This part carries a driven wheel on the end of a robot's axle; 200 a year. The axle is 20 mm, with a 6 mm key 36 long. Measured outward from the end of a spacer sleeve on the axle, the key runs from 0 to 36 mm, and a washer under the axle's nut clamps the part at 38. The wheel's steel disc is 4 mm thick, with its inner face at 8 mm. It has a 56 mm centre hole and four holes for M6 on a 74 mm circle, and the rim around it leaves a space 96 mm across. Torque peaks at 76 N m, both ways, in water and mud.

Sleeve and washer set the length at 38, so that the nut clamps the hub and not the axle's shoulder. Everything else is round, so it is turned from 90 mm bar. 6061-T6 keeps it light, and anodising protects it.

The key decides whether aluminium will do. 76 N m on a 10 mm radius is 7.6 kN. The key's straight 30 mm stands 2.5 mm into the hub: 7,600 / 75 = 101 MPa, against a yield of about 275. The keyway is broached right through. The boss is 44 mm across, which leaves 9 mm of metal above it.

The wheel sits on an 88 mm flange, 8 mm thick, which puts its face at the disc and fits inside the rim. A 55.9 mm spigot centres the disc and stands 2 mm out beyond it. Four M6 threads go through the flange, so the wheel comes off without touching the axle's nut.

The model, in CadQuery:

```python
"""Drive hub. z runs outward along the axle from the robot's middle; the spacer sleeve ends at z = 223."""

import cadquery as cq

LEAD_IN = 0.5  # chamfer on turned ends, shoulders and bores
TRACK_X = 233
RIM_DISC = 4
RIM_BORE = 56
WHEEL_PCD = 74
HUB_X = 223
HUB_END = 261
KEY_SEAT = {3: (1.8, 1.4), 5: (3, 2.3), 6: (3.5, 2.8)}  # DIN 6885 depths in shaft and hub
DRIVE_HUB = (HUB_X, [(88, TRACK_X - RIM_DISC / 2), (RIM_BORE - 0.1, 237), (44, HUB_END)])
DRIVE_HUB_BORE = (HUB_X, [(20.04, HUB_END)])


def turned(steps, bore):
    """A turned piece, with a lead-in on each edge that stands out."""
    start, [(flange_d, flange_end), (spigot_d, spigot_end), (boss_d, end)] = steps
    bore_r = bore[1][0][0] / 2
    return (
        cq.Workplane("XZ")
        .polyline([
            (flange_d / 2 - LEAD_IN, start),
            (flange_d / 2, start + LEAD_IN),
            (flange_d / 2, flange_end - LEAD_IN),
            (flange_d / 2 - LEAD_IN, flange_end),
            (spigot_d / 2, flange_end),
            (spigot_d / 2, spigot_end - LEAD_IN),
            (spigot_d / 2 - LEAD_IN, spigot_end),
            (boss_d / 2, spigot_end),
            (boss_d / 2, end - LEAD_IN),
            (boss_d / 2 - LEAD_IN, end),
            (bore_r + LEAD_IN, end),
            (bore_r, end - LEAD_IN),
            (bore_r, start + LEAD_IN),
            (bore_r + LEAD_IN, start),
        ])
        .close()
        .revolve(360, (0, 0), (0, 1))
    )


def keyway(d, key):
    return cq.Workplane("XY").box(d / 2 + KEY_SEAT[key][1], key, 500, centered=(False, True, False))


bolt_holes = cq.Workplane("XY").polarArray(WHEEL_PCD / 2, 45, 360, 4).circle(6 / 2).extrude(500)

hub = turned(DRIVE_HUB, DRIVE_HUB_BORE).cut(keyway(20, 6)).cut(bolt_holes)

result = hub
```
